- One layer of the magnetic core of a servo rotor.
- The core is two rows end to end, each 23 mm long. The last layer of each row is a separate closing piece.
- Shaft: 22 mm, with one groove 4 mm wide and 1.4 mm deep along it.
- Each row carries eight arc magnets on the outside, 40° wide, with an inner radius of 16.3 mm. They are bonded on and must be placed without a jig.
- The second row's magnets must sit 7.5° round from the first row's, to cut cogging.
- Peak torque 7.1 N m over both rows.
- Each row must reach assembly as one firm stack.
- 2.7 million a year.

At this number the layer is blanked from coated 0.5 mm M400-50A strip, and the die itself does the stacking. Four dimples, 1.5 mm across and half a sheet deep, are pressed into the next sheet with 0.02 mm grip.

The outside is 32.6 mm, to suit the magnets. Between them stand eight fences 0.8 mm high. Magnets of 40° leave 5°, or 1.42 mm at the core's surface; a fence 1.3 mm wide fills that with a little play.

The ring of fences is turned 3.75° from symmetry about the tongue. A stack turned over has it 3.75° the other way, so one shape gives both rows and the 7.5° between them.

The tongue is 3.9 mm wide and enters the groove by 1.2 mm. Peak torque puts 7,100/10.4 = 680 N on it, spread over 46 mm of stack and about 0.6 mm of flat flank: 25 MPa even without adhesive. The bore has 0.04 mm play, so that a finished stack slides on.

The part in build123d (millimetres):

```python
"""Rotor lamination."""

from math import cos, radians, sin
from build123d import *

CORE_SEAT_D = 22
GROOVE_W, GROOVE_DEPTH = 4, 1.4  # drives the rotor core
SHEET = 0.5
DIMPLE_D = 1.5
DIMPLE_H = 0.25
DIMPLE_GRIP = 0.02
ROTOR_D = 39
WRAP = 0.2
MAGNET_T = 3
POLES = 8
SKEW = 3.75
CORE_D, CORE_PLAY, CORE_DIMPLES = ROTOR_D - 2 * (WRAP + MAGNET_T), 0.04, 4
FENCE_W, FENCE_H = 1.3, 0.8


def polar(radius, angle):
    return radius * cos(radians(angle)), radius * sin(radians(angle))


def circle_of(diameter, count, start):
    return [polar(diameter / 2, start + 360 * k / count) for k in range(count)]


ROTOR_DIMPLES = circle_of((CORE_D + CORE_SEAT_D) / 2, CORE_DIMPLES, 180 / CORE_DIMPLES)


def discs(z, places, diameter):
    with BuildSketch(Plane.XY.offset(z)) as pattern:
        with Locations(*places):
            Circle(diameter / 2)
    return pattern.sketch


def core_outline():
    """Its tongue points along x. The fences between the magnets stand SKEW off it, so that a stack turned over skews the second row."""
    bore = (CORE_SEAT_D + CORE_PLAY) / 2
    with BuildSketch() as outline:
        Circle(CORE_D / 2)
        with PolarLocations(CORE_D / 2, POLES, SKEW + 180 / POLES):
            RectangleRounded(2 * FENCE_H, FENCE_W, 0.3)
        Circle(bore, mode=Mode.SUBTRACT)
        with Locations((bore, 0)):
            RectangleRounded(2 * (GROOVE_DEPTH - 0.2), GROOVE_W - 0.1, 0.4)
    return outline.sketch


end = False
outline = core_outline()
dimples = ROTOR_DIMPLES
end = end

with BuildPart() as sheet:
    extrude(outline, amount=SHEET)
    extrude(discs(0, dimples, DIMPLE_D), amount=SHEET if end else DIMPLE_H, mode=Mode.SUBTRACT)
    if not end:
        extrude(discs(SHEET, dimples, DIMPLE_D + DIMPLE_GRIP), amount=DIMPLE_H)

result = sheet.part
```
